- Hangs the floating lid of a steam steriliser on its door. 3,000 a year.
- Datum: the door plate's face toward the lid. The middle of the lid's back is 27 mm away and flat for 26 mm across. The lid is 3 mm stainless 304, weighs under 2 kg and reaches 134 °C.
- A shoulder screw comes through the plate from the other side. Its shoulder, 10 mm in diameter and 20 mm long, seats on this part; its M8 thread is 13 mm long.
- Shims of 0.5 mm at the lid's edge change the 27 mm to anything from 26.5 to 28 mm. They lie against the back of that edge, which is 24 mm nearer the plate than the back of the middle, and hang on this part by a 20.4 mm hole.
- Steam presses the lid toward the plate with up to 16.9 kN. All of that must pass through a ring at the lid's edge, and none through the middle.
- The lid must stay steam-tight.

The boss must hold the lid yet never prop it against the plate. It is 23 mm long, which leaves a 4 mm gap to the plate: 3.5 mm with no shim and 5 mm with three. Steam load then goes to the ring at the edge, and the hot boss does not touch the plate.

It is welded to the lid's back, so the lid needs no hole and stays tight. 304 matches the lid for that weld.

The 20 mm diameter fits the lid's flat, seats the whole of the screw's shoulder and leaves 6 mm of wall round the M8 thread. The thread runs right through, which is simple to tap; the screw uses 13 mm of it.

A round piece with one axial thread is turned from bar in a single clamping. A 0.5 mm chamfer takes the sharp edge off the free end.

The shims hang on the screw's shoulder, not on the boss itself. Three of them take 1.5 mm, and a 25 mm boss would pass the back of the lid's edge by only 1 mm, half of that chamfered, so the third could drop 5.2 mm onto the shoulder. A 26 mm boss would carry all three, but with no shim it would stand only 0.5 mm from the plate. At 23 mm the boss ends 1 mm short of the back of the edge, and the shoulder lies under every shim.

Two neighbours must suit this. The shims' designer is asked to reduce their hole from 20.4 to 10.4 mm, which gives them 0.4 mm of play on the shoulder. The door's designer is asked to shorten the silicone sleeve under the screw's head from 11 to 9 mm, as the gap to the plate is 2 mm wider than a 25 mm boss would leave. To fit the lid, the screw is pushed through the plate against its sleeve and the shims are hung on its shoulder; then the lid is offered up and the screw turned in.

CAD program (CadQuery, mm):

```python
"""Lid boss. z = 0 is its free end, 4 mm from the door plate's face; z points to the plate, and the lid's back is at z = -23."""

import cadquery as cq

LID_RISE = 24
BREAK_T = 2.5
SHIM_T = 0.5  # none to three shims behind the lid set the squeeze of its gasket
BOSS_D = 20
BOSS_GAP = 4  # ends the boss 1 mm short of the back of the lid's edge, so that the shims hang on the screw's shoulder
BOSS_L = LID_RISE + SHIM_T + BREAK_T - BOSS_GAP


boss = (
    cq.Workplane("XY")
    .circle(BOSS_D / 2)
    .extrude(-BOSS_L)
    .faces(">Z")
    .edges()
    .chamfer(0.5)
    .faces(">Z")
    .workplane(origin=(0, 0, 0))
    .hole(2 * 4)
)

result = boss
```
